An encoder's body hangs on a thin spring plate, and this ring ties that plate to the motor's rear shield. Turning the ring sets the commutation angle; after that it must not slip. Heights are from the shield's face.

- Shield: central pilot 19.6 mm across, 1.5 mm high, with a 12 mm shaft through it.
- Two clamps at 0° and 180° press down at 2 mm height, from 19.2 mm radius outward. Their feet start at 21.2 mm.
- Spring plate: 0.2 mm thick, underside at 5 mm. It is fixed to the ring through 2.6 mm holes at (0, ±14).
- At (±14, 0) the plate is screwed to the encoder by M2.5 pan heads, 5 mm across and 2.1 mm high, tightened from the ring's side.
- The encoder body, 40 mm across, starts at 7.5 mm.

Only encoder drag loads it. Up to 100 °C. 4,000 a year.

Moulding lets the ring carry its own fasteners. Two posts end in 2.5 mm pins that pass through the spring plate and are heat staked into 4 mm heads, so that joint needs no screws. PA6 with 30% glass stays stiff when warm.

The ring is 2 mm thick, 42 mm outside and 20 mm inside, so it turns freely on the pilot. The posts are 3 mm high and lift the plate to 5 mm. The screw heads then hang 0.9 mm clear of the ring. Holes of 5.6 mm below them let the heads and a screwdriver through.

A rim 2 mm high stiffens the ring. Its outside is 38 mm, which leaves a flat land 2 mm wide for the clamps at any angle. The posts are cored from below to keep their walls even, so they sink less as they cool.

The part in CadQuery (millimetres):

```python
"""Encoder ring, drawn as staked, with z = 0 on the shield's face.

The mould is cut to staked = False: straight pins that stand 2.76 mm above the posts, enough to fill the heads.
"""

import math
import cadquery as cq

PIN_DRAFT = 2
CORE_UNDER = 0.2
RING_OD, RING_ID, RING_T, RING_RIM_D, RING_RIM_T, RING_RIM_H = 42, 20, 2, 38, 1.4, 2
POST_R, POST_D, POST_H, PIN_D, PIN_HEAD_D, PIN_HEAD_H, ACCESS_D = 14, 5, 3, 2.5, 4, 1, 5.6
FLEXURE_T = 0.2


def lean(depth, angle):
    """How far a drafted wall moves over a depth."""
    return depth * math.tan(math.radians(angle))


def core_pin(d, depth):
    """The tapered room, from z = 0 up, that the mould's core pin leaves; its mouth is 2 * CORE_UNDER narrower than d."""
    return cq.Solid.makeCone(d / 2 - CORE_UNDER, d / 2 - CORE_UNDER - lean(depth, PIN_DRAFT), depth)


POSTS = [(0, POST_R), (0, -POST_R)]
ENCODER_FEET = [(POST_R, 0), (-POST_R, 0)]
staked = True

rim, top = RING_RIM_D / 2, RING_T + RING_RIM_H
ring = (
    cq.Workplane("XZ")
    .polyline([
        (RING_ID / 2, 0),
        (RING_OD / 2, 0),
        (RING_OD / 2 - lean(RING_T, 1), RING_T),
        (rim, RING_T),
        (rim - lean(RING_RIM_H, 2), top),
        (rim - RING_RIM_T + lean(RING_RIM_H, 2), top),
        (rim - RING_RIM_T, RING_T),
        (RING_ID / 2 + lean(RING_T, 1), RING_T),
    ])
    .close()
    .revolve(360, (0, 0), (0, 1))
)
ring = ring.cut(cq.Workplane("XY").pushPoints(ENCODER_FEET).circle(ACCESS_D / 2).extrude(top))

post = cq.Solid.makeCone(POST_D / 2 + lean(POST_H, 1), POST_D / 2, POST_H)
ring = ring.union(cq.Workplane("XY", origin=(0, 0, RING_T)).pushPoints(POSTS).eachpoint(post))
ring = (
    ring.edges("%CIRCLE")
    .filter(lambda edge: abs(edge.Center().z - RING_T) < 0.01 and abs(edge.radius() - POST_D / 2) < 0.1)
    .fillet(0.5)
)
ring = ring.cut(cq.Workplane("XY").pushPoints(POSTS).eachpoint(core_pin(PIN_D, POST_H)))

pin_h = FLEXURE_T + (0 if staked else PIN_HEAD_H * (PIN_HEAD_D / PIN_D) ** 2)
pins = cq.Workplane("XY", origin=(0, 0, RING_T + POST_H)).pushPoints(POSTS).circle(PIN_D / 2).extrude(pin_h)
ring = ring.union(pins)
if staked:
    heads = (
        cq.Workplane("XY", origin=(0, 0, RING_T + POST_H + FLEXURE_T))
        .pushPoints(POSTS)
        .circle(PIN_HEAD_D / 2)
        .extrude(PIN_HEAD_H)
    )
    ring = ring.union(heads)

result = ring
```
